At the top of a robot's lift, a plate has to steady the ball screw and stop the carriage if it overruns, pushing up with 1,000 N through two rubber buffers. Measured forward from the mast's flat front and sideways from its middle, the screw's axis is at 26 mm with a 26 × 8 mm ball bearing that must be free to move along it; the buffers' M6 studs are at 40, ±36; a cap above has M4 screws at 69, ±14; and a cover strip has M3 screws at ±17 in an upright face at 123. The mast offers 6.6 mm holes at ±32 and 4 mm dowel holes at ±20, all at one height, and the dry column around is 106 mm wide inside at the front; 50 are needed a year.

The buffers set the load: 1,000 N at 40 mm from the mast is 40 N m. A milled 6061 plate, 92 wide and 12 thick, sees about 18 MPa there. The mast screws sit only 6 mm from the plate's edge, so each M6 pulls with 40 / 0.006 / 2 = 3.3 kN. Their threads are therefore 14 mm deep. Two dowels fix the plate's place and keep the screw parallel to the rails.

The bearing seat is bored from below, 9 mm deep for a bearing of 8, so the screw can grow with heat. A 20 mm hole goes on through the top.

In front only the strip and the cap are held, so the plate tapers to a nose 48 mm wide.

CAD program (CadQuery, mm):

```python
"""Top plate, drawn where it stands in the robot: the mast's flat front is at y = 73, forward is -y, and the underside is at z = 845."""

import cadquery as cq

PITCH = {3: 0.5, 6: 1}
LEAD_IN = 0.5
PIN_GRIP = 0.02
MAST_RAW = 72
MAST_TOP = 857
MAST_FRONT = MAST_RAW + 1  # milled flat for rails and plates; a rib stays, as the shoulder of the left rail
BUFFERS = [(x, 33) for x in (-36, 36)]
SCREW_Y = 47
TOP_BEARING = (10, 26, 8)
PLATE_T = 12
PLATE_FRONT = -50
PLATE_HALF = 46
PLATE_SCREW_X = 32
STRIP_SCREW_X = 17
TOP_Z = MAST_TOP - PLATE_T
PLATE_DOWEL_X = 20
CAP_SCREWS = [(x, 4) for x in (-14, 14)]
DOWELS = {3: 8, 4: 10}  # hardened, ISO 8734: lengths
NOSE = 24
TAPER = 20
MID_Z = TOP_Z + PLATE_T / 2


def tapped(body, plane, points, d, depth):
    """Blind threads, with the tap drill's hole beyond them."""
    return (
        body.copyWorkplane(plane)
        .pushPoints(points)
        .cboreHole(d - PITCH[d], d, depth, depth + 2 * PITCH[d])
    )


def dowel_seat(x, d):
    """Reamed for a dowel that stands out by half its length, with the drill's hole beyond."""
    ream, drill = (d - PIN_GRIP) / 2, (d - 0.2) / 2
    grip = DOWELS[d] / 2
    depth = grip + 0.6
    return (
        cq.Workplane("XY", origin=(x, MAST_FRONT, MID_Z))
        .polyline([(0, 0), (ream, 0), (ream, -grip), (drill, -grip), (drill, -depth), (0, -depth - 0.6 * drill)])
        .close()
        .revolve(360, (0, 0), (0, 1))
    )


# A plate that stands out from the mast's front, on two screws and two dowels, and holds an end of the slot strip
side = [
    (NOSE, PLATE_FRONT),
    (NOSE, TAPER - PLATE_HALF + NOSE),
    (PLATE_HALF, TAPER),
    (PLATE_HALF, MAST_FRONT),
]
plate = (
    cq.Workplane("XY", origin=(0, 0, TOP_Z))
    .polyline(side + [(-x, y) for x, y in reversed(side)])
    .close()
    .extrude(PLATE_T)
)
plate = (
    plate.edges("|Z")
    .edges(cq.selectors.BoxSelector((-50, -10, TOP_Z), (50, 30, MAST_TOP)))
    .fillet(8)
)
plate = plate.edges("|Z").edges("<Y").fillet(4)

back = cq.Workplane("ZX", origin=(0, MAST_FRONT, MID_Z))
front = cq.Workplane("XZ", origin=(0, PLATE_FRONT, MID_Z))
plate = tapped(plate, back, [(0, x * PLATE_SCREW_X) for x in (-1, 1)], 6, 14)
for x in (-PLATE_DOWEL_X, PLATE_DOWEL_X):
    plate = plate.cut(dowel_seat(x, 4))
plate = tapped(plate, front, [(x * STRIP_SCREW_X, 0) for x in (-1, 1)], 3, 8)

bearing_r = TOP_BEARING[1] / 2
bearing_depth = TOP_BEARING[2] + 1  # the bearing floats in it
bearing_seat = (
    cq.Workplane("XZ", origin=(0, SCREW_Y, TOP_Z))
    .polyline([
        (0, 0),
        (bearing_r + LEAD_IN, 0),
        (bearing_r, LEAD_IN),
        (bearing_r, bearing_depth),
        (10, bearing_depth),
        (10, PLATE_T),
        (0, PLATE_T),
    ])
    .close()
    .revolve(360, (0, 0), (0, 1))
)
plate = plate.cut(bearing_seat)

top = cq.Workplane("XY", origin=(0, 0, MAST_TOP))
plate = plate.copyWorkplane(top).pushPoints(CAP_SCREWS).hole(4, PLATE_T)
plate = plate.copyWorkplane(top).pushPoints(BUFFERS).hole(6, PLATE_T)

result = plate
```
